Front half of the case that keeps soil off a robot's drive chain.

- Datum: the chain wheel's axis. The pinion's axis is 89 mm forward and 239 mm up, and slides 3 mm back and 14 mm forward along 45 degrees up and forward.
- With the chain on, the wheel needs a radius of 75 mm and the pinion 41 mm. The chain's pins are 13 mm long, and its connecting link has a clip on one side.
- A turning hub of 72 mm passes through at the wheel, and a carrier of 55 mm at the pinion.
- Inboard stands a frame plate with M5 threads at 108 forward, 52 up and 129 forward, 137 up. The track's edge runs 25 mm from it, and a mudguard's edge 23 mm from it, 127 to 130 mm up. Under the wheel lies a skid, hollowed to a radius of 84.5 mm.
- The case's rear parts meet this one on the plane through both axes. A 4.2 mm tapping screw joins them there, 323 mm from the datum.
- It goes on after wheel and pinion are mounted. Water must get out.
- 60 a year, alike for left and right.

A thin, closed shell with bosses and odd curves suits printing in PA12; 60 a year would not repay a mould.

Splitting it through both axes lets it slip over wheel and pinion from the front. It is 21 mm wide, which leaves 4 mm to the track and 2 mm to the mudguard. Side walls of 1.5 mm leave 18 mm inside, or 2.5 mm beside each end of the pins, so the clip passes on either side.

The 2.5 mm rim runs at a radius of 81 mm round the wheel and 48 mm round the pinion, drawn out over the pinion's whole slide. The openings leave 1 mm round hub and carrier, and the carrier's is a slot for the same reason.

Two 20 mm bosses, as deep as the case, take the M5 screws without crushing the walls. An ear 12 mm thick at the upper end takes the tapping screw. A 4 mm hole at the lowest point drains it into the 1 mm gap over the skid. Mud can clog that gap, so it must be rinsed clear.

The part in CadQuery (millimetres):

```python
"""Front chain case.

The constants give places in side view, with x to the rear and z up from the ground.
The part's origin lies on the chain wheel's axis, midway across the case; the pinion's axis lies at 45 degrees to x.
"""

from math import acos, atan2, cos, degrees, hypot, pi, radians, sin
import cadquery as cq

CLEAR = {3: 3.4, 4: 4.5, 5: 5.5, 6: 6.6, 8: 9, 10: 11}  # clearance holes by thread
VENT_AT = (775, 400)
BELT_T = 10
CLEAT_H = 18
WHEEL_R = 75
ROAD_Z = CLEAT_H + BELT_T + WHEEL_R
RAIL_Z = ROAD_Z + 50
DRIVE_X = 864
FRAME_IN = 100
BARREL_D = 72
CHAIN_V = -89.5
MOTOR_X = VENT_AT[0]
MOTOR_Z = 392
SLIDE_ANGLE, MOTOR_SLIDE = 135, (-3, 14)  # up and forward: 12.7 mm on the centres, 3% of the chain
MOUNT_D = 55
CHAIN_ANGLE, CHAIN_SPAN = degrees(atan2(MOTOR_Z - RAIL_Z, MOTOR_X - DRIVE_X)), hypot(MOTOR_X - DRIVE_X, MOTOR_Z - RAIL_Z)
CASE_HALF, CASE_SIDE, CASE_RIM, CASE_ROOM, CASE_GAP, CASE_EAR, CASE_BOSS = FRAME_IN + CHAIN_V, 1.5, 2.5, (81, 48), 1, (3, 12), 20  # the connecting link's clip passes either side
CASE_SCREWS, CASE_TURN = [(756, 205), (735, 290)], 45


def wraps(wheels):
    """For a belt that runs anticlockwise round wheels (x, z, r, ...): the angles at which it meets and leaves each."""
    leaves = [atan2(b[1] - a[1], b[0] - a[0]) - acos((a[2] - b[2]) / hypot(b[0] - a[0], b[1] - a[1])) for a, b in zip(wheels, wheels[1:] + wheels[:1])]
    return [(meet, meet + (leave - meet) % (2 * pi)) for meet, leave in zip(leaves[-1:] + leaves, leaves)]


def on_wheel(wheel, angle, grow=0):
    return wheel[0] + (wheel[2] + grow) * cos(angle), wheel[1] + (wheel[2] + grow) * sin(angle)


def belt_area(wheels, grow=0):
    """The area that a belt round the wheels shuts in."""
    arcs = [[on_wheel(w, t, grow) for t in (a, (a + b) / 2, b)] for w, (a, b) in zip(wheels, wraps(wheels))]
    belt = cq.Workplane("XY").moveTo(*arcs[-1][-1])
    for start, middle, end in arcs:
        belt = belt.lineTo(*start).threePointArc(middle, end)
    return belt.close()


SLIDE_WAY = (cos(radians(SLIDE_ANGLE)), sin(radians(SLIDE_ANGLE)))
SLIDE_L, SLIDE_MIDDLE = MOTOR_SLIDE[1] - MOTOR_SLIDE[0], sum(MOTOR_SLIDE) / 2


def slid(along, across=0, start=(MOTOR_X, MOTOR_Z)):
    """A point in side view, measured along the pinion's slide and across it, up and to the rear."""
    return start[0] + along * SLIDE_WAY[0] + across * SLIDE_WAY[1], start[1] + along * SLIDE_WAY[1] - across * SLIDE_WAY[0]


def in_case(x, z):
    """A point of the side view as the chain case has it: from the chain wheel's axis, with x toward the pinion's."""
    c, s = cos(radians(CHAIN_ANGLE)), sin(radians(CHAIN_ANGLE))
    return (x - DRIVE_X) * c + (z - RAIL_Z) * s, (z - RAIL_Z) * c - (x - DRIVE_X) * s


CASE_WHEELS = [(0, 0, CASE_ROOM[0])] + [(*in_case(*slid(along)), CASE_ROOM[1]) for along in MOTOR_SLIDE]
CASE_EAR_X = CASE_WHEELS[-1][0] + CASE_ROOM[1] + CASE_RIM + 5


def case_half(way, *lugs):
    """The closed case on one side of both axes, way 1 being the front, with lugs on its rim. It leaves the pinion its slide. Left and right have the same."""
    case = belt_area(CASE_WHEELS, CASE_RIM).extrude(CASE_HALF, both=True)
    for lug in lugs:
        case = case.union(lug)
    barrel = cq.Workplane("XY").circle(BARREL_D / 2 + CASE_GAP).extrude(CASE_HALF, both=True)
    mount_d = MOUNT_D + 2 * CASE_GAP
    mount = (
        cq.Workplane("XY")
        .center(*in_case(*slid(SLIDE_MIDDLE)))
        .slot2D(SLIDE_L + mount_d, mount_d, SLIDE_ANGLE - CHAIN_ANGLE)
        .extrude(CASE_HALF, both=True)
    )
    side = cq.Workplane("XY").box(1000, 1000, 1000).translate((0, way * 500, 0))
    return (
        case.cut(belt_area(CASE_WHEELS).extrude(CASE_HALF - CASE_SIDE, both=True))
        .cut(barrel)
        .cut(mount)
        .intersect(side)
    )


def case_bosses(spots, outside, hole):
    return (
        cq.Workplane("XY")
        .pushPoints([in_case(*spot) for spot in spots])
        .circle(outside / 2)
        .circle(hole / 2)
        .extrude(CASE_HALF, both=True)
    )


def case_ear(thick):
    return (
        cq.Workplane("XY")
        .moveTo(CHAIN_SPAN, -thick)
        .rect(CASE_EAR_X + 5 - CHAIN_SPAN, 2 * thick, centered=False)
        .extrude(CASE_HALF, both=True)
    )


def aslant(part):
    """It lies corner to corner in the printer."""
    return part.rotate((0, 0, 0), (0, 0, 1), CASE_TURN)


ear_hole = cq.Workplane("XZ", origin=(CASE_EAR_X, 0, 0)).circle(3.2 / 2).extrude(2 * CASE_EAR[1], both=True)
drain = (
    cq.Workplane(cq.Plane(origin=(*in_case(DRIVE_X, RAIL_Z - CASE_ROOM[0]), 0), normal=(*in_case(DRIVE_X, RAIL_Z - 1), 0)))
    .circle(4 / 2)
    .extrude(2 * CASE_RIM, both=True)
)
case = (
    case_half(1, case_ear(CASE_EAR[1]), case_bosses(CASE_SCREWS, CASE_BOSS, CLEAR[5]))
    .cut(ear_hole)
    .cut(drain)
)

result = aslant(case)
```
